- Holds down the spring above the upper contact of an outdoor fuse cutout, and shelters it. Datum: the axis of an M10 bolt and the outer face of the terminal strip on which the part lies.
- Terminal: 36 mm wide. It ends 18 mm from the bolt on the spring's side. On the other side it bends outward from 24.2 mm on.
- The terminal has two pits, 4.8 mm across and 1 mm deep, 12 mm either side of the bolt along the strip's length.
- Coil spring: 27 mm outside, 21.4 inside, its axis 113 mm from the bolt. Its outer end must be held level with the terminal's face, and centred.
- The spring pushes outward with 116 N, and with about 150 N while the fuse holder closes.
- A contact leaf 32 mm wide moves below the spring and must stay free.
- Carries no current. Rain, ice and sun for 30 years; 20,000 needed yearly.

This is a cantilever that must barely give, because its deflection would be lost from the contact force. The spring pushes it away from the terminal, so the bolt alone holds it, 113 mm from the spring's axis: 150 N x 113 mm = 17 N·m. A flat strip 46 x 2.28 mm has a section modulus of 40 mm³, so it would see over 420 MPa and yield. Folded into a channel 27 mm high, the same sheet has about 800 mm³ across the bolt hole and sees 21 MPa.

The channel is 41.4 mm wide inside, which clears the terminal by 2.7 mm a side and the leaf by more. It runs 135 mm from the bolt to cover the whole spring. At the other end it stops at 24 mm, just before the terminal's bend.

An embossed boss, 3.5 mm high, centres the spring from inside. Two half-sheared pegs, 4.6 mm across, nest in the terminal's pits and stop the hood turning on its single bolt.

Stamping forms all of this in one piece of 304 stainless, which needs no coating outdoors.

CAD program (build123d, mm):

```python
"""Hood."""

from math import sqrt
from build123d import *

BOLT_HOLE, BOLT_Z = 11, 74  # ISO 273 clearance for M10
PEG_PITCH, PEG_H = 24, 1  # half-sheared pegs astride the upper main bolt
HOOD_PEG = 4.6
STANDING = (Align.CENTER, Align.CENTER, Align.MIN)
ALONG_X = Rot(0, 90, 0)
AGAINST_X = Rot(0, -90, 0)
INSERT_X = 135
TONGUE_T = 8
PIVOT = (-185, 148)
LEAN = 1.5  # of the closed holder toward the insulator
TOGGLE = (37.5, 15)
LOWER_AT = 6
LOWER_L = 42
LUG_DROP = 31.5
UPPER_AT = 220
UPPER_L = 38
NECK_L = 15
BUTTON_T = 2.5
CAP_L = 19
CAP_DEPTH = 14.5
NOSE_D = 22
NOSE_L = 10.5
NOSE_R = 7
NECK_END = UPPER_AT + UPPER_L + NECK_L
CAP_AT = NECK_END + BUTTON_T - CAP_DEPTH
HINGE = Pos(PIVOT[0], 0, PIVOT[1])
TRUNNION = HINGE * Rot(0, LEAN, 0)
HOLDER = TRUNNION * Pos(TOGGLE[0] - LOWER_AT - LOWER_L / 2, 0, TOGGLE[1] + LUG_DROP)
NOSE = (HOLDER * Pos(CAP_AT + CAP_L + NOSE_L - NOSE_D / 2, 0, 0)).position  # the middle of a ball that would seat as the nose does
NOSE_BALL = NOSE_R + sqrt(2) * (NOSE_D / 2 - NOSE_R)
LEAF_T = 1.9
DIMPLE_D, DIMPLE_BACK, DIMPLE_H = 13, 13.4, 3.5  # the spring's boss: width of its pit's floor, width of its top, height; the contact leaf has the same dimple, for the fuse holder's cap
LEAF_X = INSERT_X + TONGUE_T + LEAF_T / 2
DIMPLE = (NOSE.X + sqrt(2) * NOSE_BALL - DIMPLE_D / 2 - DIMPLE_H + LEAF_T / 2 - LEAF_X, NOSE.Z - BOLT_Z)
HOOD_T, HOOD_W, HOOD_H, HOOD_BEND, HOOD_BACK, HOOD_FRONT, HOOD_HEEL, HOOD_TOE = 2.28, 46, 27, 2.5, 24, 135, 15, 3


def dimpled(sheet, place, thickness):
    """Embosses a dimple, whose back centres the contact spring."""
    with BuildPart() as embossed:
        add(sheet)
        for d, lift, mode in ((DIMPLE_BACK, thickness, Mode.ADD), (DIMPLE_D, 0, Mode.SUBTRACT)):
            with Locations(place * Pos(0, 0, lift)):
                Cone(d / 2 + DIMPLE_H, d / 2, DIMPLE_H, align=STANDING, mode=mode)
        fillet(embossed.faces().filter_by(GeomType.CONE).edges(), thickness / 2)
    return embossed.part


def pegged(sheet, face, thickness, d):
    """Half-shears two pegs, from pits in that face."""
    with BuildPart() as sheared:
        add(sheet)
        for lift, mode in ((thickness, Mode.ADD), (0, Mode.SUBTRACT)):
            with Locations(face * Pos(0, 0, lift)), GridLocations(PEG_PITCH, 0, 2, 1):
                Cylinder(d / 2, PEG_H, align=STANDING, mode=mode)
    return sheared.part


y, rim = (HOOD_W - HOOD_T) / 2, HOOD_T - HOOD_H
with BuildPart() as hood:
    with BuildLine() as channel:
        FilletPolyline((rim, y), (HOOD_T / 2, y), (HOOD_T / 2, -y), (rim, -y), radius=HOOD_BEND + HOOD_T / 2)
    with BuildSketch(Plane.YZ.offset(rim)), Locations((y, -HOOD_BACK)):
        Rectangle(HOOD_T, HOOD_BACK + HOOD_FRONT, align=(Align.CENTER, Align.MIN))
    sweep(path=channel.wire())
    for end, radius in ((0, HOOD_HEEL), (-1, HOOD_TOE)):
        fillet(hood.edges().filter_by(Axis.Y).group_by(Axis.X)[0].group_by(Axis.Z)[end], radius)
    with Locations(ALONG_X):
        Hole(BOLT_HOLE / 2)

result = dimpled(pegged(hood.part, Pos(HOOD_T, 0, 0) * AGAINST_X, HOOD_T, HOOD_PEG), Pos(HOOD_T, 0, DIMPLE[1]) * AGAINST_X, HOOD_T)
```
